A ring of countersunk screws joins a robot's shoulder to its upper arm. Cover the heads, so that dirt stays out and no edge scratches a person who touches the arm.

Datum: the arm's axis and the joint face. The screws lie in a groove in the shoulder's 180 mm round body, between 4 and 14 mm from that face. The groove's floor is 179 mm across. There are 23 countersinks, 9.4 mm wide, on its centre line, with the heads 0.1 mm below the floor.

The cover goes on after the screws, from the arm's side, over a body 180 mm across that narrows to 138 mm beyond the joint. It must come off and go back without tools or glue, and may stand up to 1.5 mm proud. Wiped with mild cleaner, 0 to 40 °C. One per robot, 1,000 a year.

A closed elastic ring needs no clasp and no glue: it stretches over the 180 mm body and snaps into the groove. For service it is pulled out the same way and parked on the narrower part of the arm. I mould it in silicone, which stays elastic over the temperature range and withstands wiping.

The bore is 175 mm, 4 mm less than the groove's floor. Only 0.6 mm less would be too little: a silicone moulding of this size varies by about 0.9 mm either way, and from 20 to 40 °C it grows about 0.9 mm more than the metal body. At worst a 178.4 mm bore is then 180.2 mm, and the ring slips out of its groove. The 175 mm bore is then 176.8 mm, which leaves at least 2 mm of grip. Passing the 180 mm body stretches the ring by 2.9%, which fingers still manage easily.

It is moulded 9.9 mm wide and narrows to 9.8 mm when stretched, so it drops into the 10 mm groove with 0.1 mm on each side and still covers the 9.4 mm countersinks. The wall is 1.3 mm thick, which makes the outside 177.6 mm as moulded. Seated, it stands about 0.8 mm proud, enough to get hold of. Its outer edges are broken by 0.3 mm, so that a passing hand or cloth does not lift them.

CAD program (FreeCAD, mm):

```python
"""Shoulder band."""

import FreeCAD as App
import Part
from FreeCAD import Vector

BAND_T, BAND_GROOVE, BAND_GRIP = 1.3, 0.5, 2  # a band is moulded under size by its grip, which exceeds silicone's tolerance and growth
SEAM_R, SEAM_LAND, SEAM_BAND = 90, 4, 10


def ring_section(bore, outside, z0, z1, edge):
    """The ring between two diameters, its outer edges broken by so much."""
    height = z1 - z0
    ring = Part.makeCylinder(outside / 2, height, Vector(0, 0, z0))
    ring = ring.makeChamfer(edge, [e for e in ring.Edges if isinstance(e.Curve, Part.Circle)])
    return ring.cut(Part.makeCylinder(bore / 2, height + 2, Vector(0, 0, z0 - 1)))


bore = 2 * (SEAM_R - BAND_GROOVE - BAND_GRIP)
# As moulded; stretched into its groove, it is 0.1 narrower
result = ring_section(bore, bore + 2 * BAND_T, -SEAM_LAND - SEAM_BAND + 0.05, -SEAM_LAND - 0.05, 0.3)
Part.show(result)
```
